A small relief valve in the rim of a coolant-fed tool needs an outer closure that also backs its spring. Measured inward from the outer face of an 8 mm shim ring, the hole is threaded M6 from 1.0 to 9.8 mm; a spring of 4.5 mm outside diameter must bear at 8.0 mm with 6.2 N, rising to 8.7 N, and the valve's 3 mm stem must be stopped at that same depth. Coolant that leaks behind the valve has to escape, the flat around the shim is 12.5 mm across and lies 0.8 mm below the tool's rim, where hands reach, and the yearly need is 300.

One screw can close the hole, back the spring and stop the valve, provided its length under the head is exact. I turn it from stainless 303 with 8 mm from the head's bearing face to a flat tip. That tip is 4.6 mm across, just enough for the 4.5 mm spring.

Below the head, the thread is relieved to 4.6 mm over 1.5 mm, so the head pulls down fully on the shim. The shim's thickness then sets the spring.

A 1 mm hole along the axis drains the room behind the valve. Otherwise coolant trapped there would slow the valve's opening. The head is 8 mm across and 1.6 mm high, and stands 0.8 mm beyond the rim, so I dome it to leave no sharp edge. A 2.5 mm hexagon socket drives it.

The model, in CadQuery:

```python
"""Valve screw."""

import math

import cadquery as cq

CHIP_ROOM = 1
VALVE_HEAD_D, VALVE_HEAD_H, VALVE_RIM_H, VALVE_CROWN_D, VALVE_KEY = 8, 1.6, 0.5, 4, 2.5
PLUG_M = 6
PLUG_L = 8
RELIEF_D = 4.6
RELIEF_W = 1.5
SOCKET_DEPTH, ORIFICE_D = 2.5, 1


def plug_shank():
    """M6 shank with its relief, from the tip up to the head's bearing face."""
    return [(RELIEF_D, -PLUG_L), (PLUG_M, (PLUG_M - RELIEF_D) / 2 - PLUG_L), (PLUG_M, -RELIEF_W), (RELIEF_D, -RELIEF_W), (RELIEF_D, 0)]


def socket_pilot(key):
    return round(key + 0.1, 1)


def dome_middle():
    """The valve screw's head is a zone of a sphere between its rim and its crown."""
    rim, crown, rise = VALVE_HEAD_D / 2, VALVE_CROWN_D / 2, VALVE_HEAD_H - VALVE_RIM_H
    below = (rim ** 2 - crown ** 2 - rise ** 2) / (2 * rise)
    radius = (rim ** 2 + below ** 2) ** 0.5
    x = (rim + crown) / 2
    return x, VALVE_RIM_H - below + (radius ** 2 - x ** 2) ** 0.5


top = cq.Workplane("XY", origin=(0, 0, VALVE_HEAD_H))

result = (
    cq.Workplane("XZ")
    .polyline([(0, VALVE_HEAD_H), (0, -PLUG_L), *[(d / 2, z) for d, z in plug_shank()],
               (VALVE_HEAD_D / 2, 0), (VALVE_HEAD_D / 2, VALVE_RIM_H)])
    .threePointArc(dome_middle(), (VALVE_CROWN_D / 2, VALVE_HEAD_H))
    .close()
    .revolve(360, (0, 0, 0), (0, 1, 0))
    .cut(top.polygon(6, VALVE_KEY / math.cos(math.pi / 6)).extrude(-SOCKET_DEPTH))
    .cut(top.circle(socket_pilot(VALVE_KEY) / 2).extrude(-(SOCKET_DEPTH + CHIP_ROOM)))
    .cut(top.circle(ORIFICE_D / 2).extrude(-(VALVE_HEAD_H + PLUG_L)))  # drains the room behind the poppet
)
```
